The vertical slide of a filling head ends in a short nose inside a sheet housing. This part carries the tool plate down from the nose to below the housing. We make 200 heads a year.

The datum is the middle of the nose's front face, which is 34 mm wide and 45 mm high. It has M5 threads at ±10 mm across and ±15 mm up, and 3 mm dowels at 0 across and ±18 mm up. The tool plate is 98 mm wide and 6 mm thick. It lies in front, from 33.5 mm below the datum downward. Its 4.5 mm holes are at ±45 mm, 130.5 and 163.5 mm below.

The housing leaves 17 mm ahead of the nose and 50 mm to each side, screw heads included. The slide rises by up to 95 mm, which draws the tool plate and its upper screws, with button heads 2.2 mm high, into the housing.

If the needles come down on a misplaced bottle, the drive can push with 680 N, 36 mm ahead of the tool plate's rear face and, at an end needle, up to 126 mm to one side.

Nose and tool plate have a 17 mm gap to the housing between them, so the connection is a flat plate: 6061, 8 mm thick, milled. With M5 heads of 5 mm it takes 13 mm and clears the sheet by 4 mm. The tightest place comes with the slide at its top: this plate, the tool plate and its button heads take 8 + 6 + 2.2 = 16.2 mm and clear the sheet by only 0.8 mm.

It is 98 mm wide, like the tool plate, and leaves about 1 mm at each side of the housing's room. It starts at the nose's top edge and ends 173.5 mm below the datum, 10 mm under the lowest screws.

A jam on a bottle bends it with 680 N at 36 + 4 = 40 mm from its mid-plane, or 27 N m. At the weakest section, across the two lower nose screws, 87 × 8 mm gives 29 MPa.

At an end needle the same push also turns the plate on the nose, with 680 N at 126 mm, or 86 N m. That adds 7 MPa at the plate's edges, 36 MPa in all, where 6061-T6 yields at about 275. Four M5 screws of class 8.8, tightened to about 7 kN each and 18 mm from the datum, hold 76 N m by friction at 0.15. The dowels take the other 10 N m and the 680 N, which is under 450 N each.

Two reamed holes slip over the nose's dowels, so the head goes back in line after service. The four M5 screws only clamp. The tool plate's M4 threads are in this plate, so no nuts are needed behind it.

The part in build123d (millimetres):

```python
"""Slide plate, drawn flat: x runs across, y up the machine and z toward the front. The origin is the middle of the nose's front face.
UP and DOWN below are the ways out of the plate's front and rear faces."""

from build123d import *

UP = (0, 0, 1)
DOWN = (0, 0, -1)
SIDES = (-1, 1)
CLEARANCE = {3: 3.4, 4: 4.5, 5: 5.5, 6: 6.6, 8: 9, 10: 11, 12: 13.5}
LEAD_IN = 0.5
FREE = 0.02
DOWEL_D = 3
Z_BASE_LOW = 1001
SADDLE_AT = 40.5
SADDLE_H = 45
NOSE_SCREWS = [(u, v) for u in (-10, 10) for v in (-15, 15)]
NOSE_PINS = [(0, -18), (0, 18)]
SLIDE_W, SLIDE_T, SLIDE_LOW = 98, 8, 868
TOOL_PLATE_LOW = 823
TOOL_SCREW_U, TOOL_SCREW_Z = 45, (878, 911)


def seats(points, way):
    """Places on a face; each has its z along the way out of the face."""
    return [Plane(point, z_dir=way).location for point in points]


def level(pairs, z):
    """Points of a hole pattern on a level face."""
    return [(x, y, z) for x, y in pairs]


def drill(points, way, d, depth):
    with Locations(*seats(points, way)):
        Hole(d / 2, depth)


def tap_through(points, way, m, depth):
    drill(points, way, m, depth)


def clear(points, way, m, depth):
    drill(points, way, CLEARANCE[m], depth)


def bore(points, way, d, depth):
    """A seat with a lead-in."""
    with Locations(*seats(points, way)):
        CounterSinkHole(d / 2, d / 2 + LEAD_IN, depth, 90)


def dowel_holes(points, way, fit, depth, d=DOWEL_D):
    bore(points, way, d + fit, depth)


SADDLE_Z = Z_BASE_LOW + SADDLE_AT
TOOL_SCREWS = [(s * TOOL_SCREW_U, z - TOOL_PLATE_LOW) for s in SIDES for z in TOOL_SCREW_Z]

with BuildPart() as plate:
    with BuildSketch():
        with Locations((0, SADDLE_H / 2)):
            RectangleRounded(SLIDE_W, SADDLE_Z + SADDLE_H / 2 - SLIDE_LOW, 2, align=(Align.CENTER, Align.MAX))
    extrude(amount=SLIDE_T)
    clear(level(NOSE_SCREWS, SLIDE_T), UP, 5, SLIDE_T)
    dowel_holes(level(NOSE_PINS, 0), DOWN, FREE, SLIDE_T)
    tap_through([(u, v + TOOL_PLATE_LOW - SADDLE_Z, SLIDE_T) for u, v in TOOL_SCREWS], UP, 4, SLIDE_T)

result = plate.part
```
